Each robot joint has a ring of forty loose pins, 24,000 a year, against which two lobed discs roll side by side, each 19.9 mm wide. A pin lies in a half-round groove of 12 mm diameter, between two bearing faces 44 mm apart, in grease. It must be free to turn, yet add as little play as possible, and it takes up to about 6 kN from each disc at peak torque.

Line contact under 6 kN on 19.9 mm asks for a through-hardened rolling element, so I use 100Cr6 at 61 HRC. At 24,000 a year the blanks are cut from wire and squared in a header, which wastes almost nothing. Centreless grinding then gives the roundness.

The diameter is 11.996 mm in the 12 mm groove: enough for a grease film and for the pin to turn. Since this clearance goes straight into the joint's play, pins are sorted to suit each unit. The length is 43.8 mm, both ends ground, which leaves 0.2 mm between the bearing faces. One pin serves both discs; two short ones would double the number to grind and sort. The ends have a 0.5 mm radius, so they slide into the groove without scraping it.

The part in build123d (millimetres):

```python
"""Ring pin."""

from build123d import *

BREAK = 0.5  # radius of the pin's ends; in a section, a negative edge is a radius
PIN_D = 12
PIN_PLAY, PIN_END_PLAY = 0.004, 0.2  # pins are graded to each unit's housing and pair of discs, which sets the clearance
DISC_ROOM = 20
MIDDLE = 74  # where the two discs meet
DISCS_FRONT, DISCS_BACK = MIDDLE - DISC_ROOM, MIDDLE + DISC_ROOM
WASHER_T = 2
ROOM_FRONT, ROOM_BACK = DISCS_FRONT - WASHER_T, DISCS_BACK + WASHER_T  # the two bearing faces that a pin lies between
PIN_L = ROOM_BACK - ROOM_FRONT - PIN_END_PLAY
RING_PIN = [(0, 0), (PIN_D - PIN_PLAY, 0, -BREAK), (PIN_D - PIN_PLAY, PIN_L, -BREAK), (0, PIN_L)]


def half_section(corners):
    """The face to revolve about z, with its chamfers and radii."""
    with BuildSketch(Plane.XZ) as section:
        Polygon(*[(d / 2, z) for d, z, *_ in corners], align=None)
        for d, z, edge in (c for c in corners if len(c) == 3):
            corner = section.vertices().sort_by_distance((d / 2, z))[0]
            if edge > 0:
                chamfer(corner, edge)
            else:
                fillet(corner, -edge)
    return section.sketch


with BuildPart() as pin:
    revolve(half_section(RING_PIN), axis=Axis.Z)

result = pin.part
```
